This piece carries one track unit under the deck of a small tracked robot. We need 500 a year, for dry use.

Datum: vehicle's middle, on the floor; x rearward, z up. Outer face: 94 mm left of centre.

- Deck: underside z 85.6; M4 screws at x -67.5 and -96.5, 82.5 left of centre.
- Four arm pivots: M4, x -77, -119.5, -162, -204.5, z 40.5, each under a 14 mm washer. A 5 mm stop pin, 14 above each pivot, swings 24° forward (13° at x -77).
- Spring anchors: M2, 31.5 behind and 26.5 above each pivot, 13 N.
- Gearmotor, on the inner face: boss 12 mm at x -244, z 53.5; six M3 holes on a 31 mm circle centred at x -237, the first 30° from the x axis.
- Idler: M4, adjustable from x -24.5 to -30, z 53.5.

The wheels load it with 19 N, 26 mm outside the outer face.

Arms, anchors, motor and idler all bolt to one upright plane, so a flat plate with a single flange does the job. Laser cutting needs no tool at 500 a year. I use 1.9 mm aluminium 5052-H32, which takes a 2 mm inside bend, and anodise it.

The flange runs from x -52 to -207 and reaches 19 mm in from the outer face. The load sits 37.5 mm outside the deck screws: 19 x 37.5 = 710 N mm. If only 60 mm of flange carries it, less two 4.5 mm holes, the stress is 23 MPa.

Round lobes of 7 mm radius back the pivot washers where they hang below the plate's edge. The stop slots are 5.6 mm wide, and their ends halt the pin at rest and after 24 or 13 degrees. The anchors' M2 holes are tapped, with nearly five threads in the sheet. A 12.5 mm hole clears the motor's boss, and a 4.5 mm wide slot lets the idler slide. The flange has two further M4 holes beyond the deck.

The part in CadQuery (millimetres):

```python
"""Front left frame. x and z are the vehicle's; y = 0 is the outer face, and the flange points toward +y, the vehicle's middle."""

import math
import cadquery as cq

SHEET = 1.9  # the stock nearest 2 mm
M2 = 2
CLEAR_M3, CLEAR_M4, CLOSE_M4 = 3.4, 4.5, 4.2
KNUCKLE_R = 1.9
GROUSER_H = 3.6
WHEEL_D = 36
WHEEL_Z = GROUSER_H + KNUCKLE_R + WHEEL_D / 2
SPROCKET_X, DRIVE_Z = 244, 53.5
SHAFT_OFFSET = 7
MOTOR_BOLT_R = 15.5
MOTOR_HOLES = range(30, 360, 60)
ARM_L, ARM_ANGLE, ARM_LEG = 24, 45, 14
ARM_DZ = ARM_L * math.sin(math.radians(ARM_ANGLE))
ARM_TRAVEL, SHORT_TRAVEL = 24, 13  # the short one keeps its wheel off the front idler
ARM_PITCH = 42.5
PIVOT_Z = WHEEL_Z + ARM_DZ
PIVOTS = {"front": [-77 - k * ARM_PITCH for k in range(4)], "rear": [51 + k * ARM_PITCH for k in range(4)]}
STOP_D = 5
STOP_SLOT_W = 5.6
ANCHOR_DX, ANCHOR_DZ = 31.5, 26.5
ANCHOR_THREAD = M2
FRAME_Y = 94
FRAME_TIP, FRAME_NOSE, FRAME_TOP, FRAME_BOTTOM = 6, 255, 74, 39.5
TIP_RADIUS, NOSE_RADIUS, EAR_RADIUS, STEP_RADIUS = 10, 14, 20, 3
INNER_STEP_RADIUS = {"front": 6, "rear": 1}
EAR_START, EAR_LOW = 186, 27
LOBE_R = 7
FLANGE_FROM, FLANGE_TO, FLANGE_W, FLANGE_CORNER, BEND_R = 52, 207, 19, 3, 2
NOTCH_Y, NOTCH_D = 72.5, 7
BOSS_HOLE = 12.5
SPARE_HOLE_DZ = 10
TIP_HOLE_X, TIP_HOLE_D, TIP_SPARE_X = 14.5, 10, 16.5
IDLER_SLOT = (24.5, 30)  # sets the track's tension with the payload on, spans more than one link's worth, and keeps the tracks in line apart
DECK_TOP = 87.5
FLANGE_TOP = DECK_TOP - SHEET
BEND_Z = FLANGE_TOP - SHEET - BEND_R
ROW_XS, BOLT_Y = (67.5, 96.5), 82.5
FLANGE_HOLES = (*ROW_XS, *(FLANGE_FROM + FLANGE_TO - x for x in ROW_XS))
ENDS = {"front": -1, "rear": 1}


def polar(r, degrees, centre=(0, 0)):
    return centre[0] + r * math.cos(math.radians(degrees)), centre[1] + r * math.sin(math.radians(degrees))


def travel(end, k):
    return SHORT_TRAVEL if (end, k) == ("front", 0) else ARM_TRAVEL


def anchors(end):
    return [(x + ANCHOR_DX, PIVOT_Z + ANCHOR_DZ) for x in PIVOTS[end]]


def motor_holes(end, angles):
    return [(ENDS[end] * x, z) for x, z in (polar(MOTOR_BOLT_R, a, (SPROCKET_X - SHAFT_OFFSET, DRIVE_Z)) for a in angles)]


def make_web(end):
    """The upright part of a side frame up to its bend."""
    e = ENDS[end]
    tip = [(e * FRAME_TIP, FRAME_BOTTOM), (e * FRAME_TIP, FRAME_TOP)]
    steps = [(e * FLANGE_FROM, FRAME_TOP), (e * FLANGE_TO, FRAME_TOP)]
    nose = [(e * FRAME_NOSE, FRAME_TOP), (e * FRAME_NOSE, EAR_LOW)]
    corners = [*tip, steps[0], (e * FLANGE_FROM, BEND_Z), (e * FLANGE_TO, BEND_Z), steps[1], *nose, (e * EAR_START, FRAME_BOTTOM)]
    stop_play = math.degrees((STOP_SLOT_W - STOP_D) / 2 / ARM_LEG)

    web = cq.Workplane("XZ").polyline(corners).close().extrude(-SHEET)
    radii = (TIP_RADIUS, TIP_RADIUS, NOSE_RADIUS, EAR_RADIUS, INNER_STEP_RADIUS[end], STEP_RADIUS)
    for (x, z), radius in zip(tip + nose + steps, radii):
        web = web.edges(cq.selectors.NearestToPointSelector((x, SHEET / 2, z))).fillet(radius)

    pivots = [(x, PIVOT_Z) for x in PIVOTS[end]]
    web = web.pushPoints(pivots).circle(LOBE_R).extrude(-SHEET)
    web = web.pushPoints(pivots).circle(CLOSE_M4 / 2).cutBlind(-SHEET)

    for k, pivot in enumerate(pivots):
        first, last = 90 + stop_play, 90 + travel(end, k) - stop_play
        middle = (first + last) / 2
        inner, outer = ARM_LEG - STOP_SLOT_W / 2, ARM_LEG + STOP_SLOT_W / 2
        web = (
            web.moveTo(*polar(outer, first, pivot))
            .threePointArc(polar(outer, middle, pivot), polar(outer, last, pivot))
            .threePointArc(polar(STOP_SLOT_W / 2, last + 90, polar(ARM_LEG, last, pivot)), polar(inner, last, pivot))
            .threePointArc(polar(inner, middle, pivot), polar(inner, first, pivot))
            .threePointArc(polar(STOP_SLOT_W / 2, first - 90, polar(ARM_LEG, first, pivot)), polar(outer, first, pivot))
            .close()
            .cutBlind(-SHEET)
        )

    spare = [(e * x, DRIVE_Z + s * SPARE_HOLE_DZ) for x, s in ((SPROCKET_X, 1), (SPROCKET_X, -1), (TIP_SPARE_X, 1))]
    return (
        web.pushPoints([(e * SPROCKET_X, DRIVE_Z)])
        .circle(BOSS_HOLE / 2)
        .cutBlind(-SHEET)
        .pushPoints([(e * TIP_HOLE_X, DRIVE_Z)])
        .circle(TIP_HOLE_D / 2)
        .cutBlind(-SHEET)
        .pushPoints(motor_holes(end, MOTOR_HOLES) + spare)
        .circle(CLEAR_M3 / 2)
        .cutBlind(-SHEET)
        .pushPoints([(e * sum(IDLER_SLOT) / 2, DRIVE_Z)])
        .slot2D(IDLER_SLOT[1] - IDLER_SLOT[0] + CLEAR_M4, CLEAR_M4)
        .cutBlind(-SHEET)
    )


def make_flange(end):
    """A frame's flange with its bend."""
    e, start = ENDS[end], SHEET + BEND_R
    bend = (start, BEND_Z)
    return (
        cq.Workplane("YZ", origin=(e * (FLANGE_FROM + FLANGE_TO) / 2, 0, 0))
        .moveTo(0, BEND_Z)
        .threePointArc(polar(BEND_R + SHEET, 135, bend), (start, FLANGE_TOP))
        .lineTo(FLANGE_W, FLANGE_TOP)
        .lineTo(FLANGE_W, FLANGE_TOP - SHEET)
        .lineTo(start, FLANGE_TOP - SHEET)
        .threePointArc(polar(BEND_R, 135, bend), (SHEET, BEND_Z))
        .close()
        .extrude((FLANGE_TO - FLANGE_FROM) / 2, both=True)
        .edges("|Z and >Y")
        .fillet(FLANGE_CORNER)
        .copyWorkplane(cq.Workplane("XY", origin=(0, 0, FLANGE_TOP)))
        .pushPoints([(e * x, FRAME_Y - BOLT_Y) for x in FLANGE_HOLES])
        .circle(CLEAR_M4 / 2)
        .cutBlind(-SHEET)
        .pushPoints([(e * x, FRAME_Y - NOTCH_Y) for x in FLANGE_HOLES])
        .circle(NOTCH_D / 2)
        .cutBlind(-SHEET)
    )


end = "front"
side = "left"

frame = (
    make_web(end)
    .union(make_flange(end))
    .pushPoints(anchors(end))
    .circle(ANCHOR_THREAD / 2)
    .cutBlind(-SHEET)
)
if side == "right":
    frame = frame.mirror("XZ")

result = frame
```
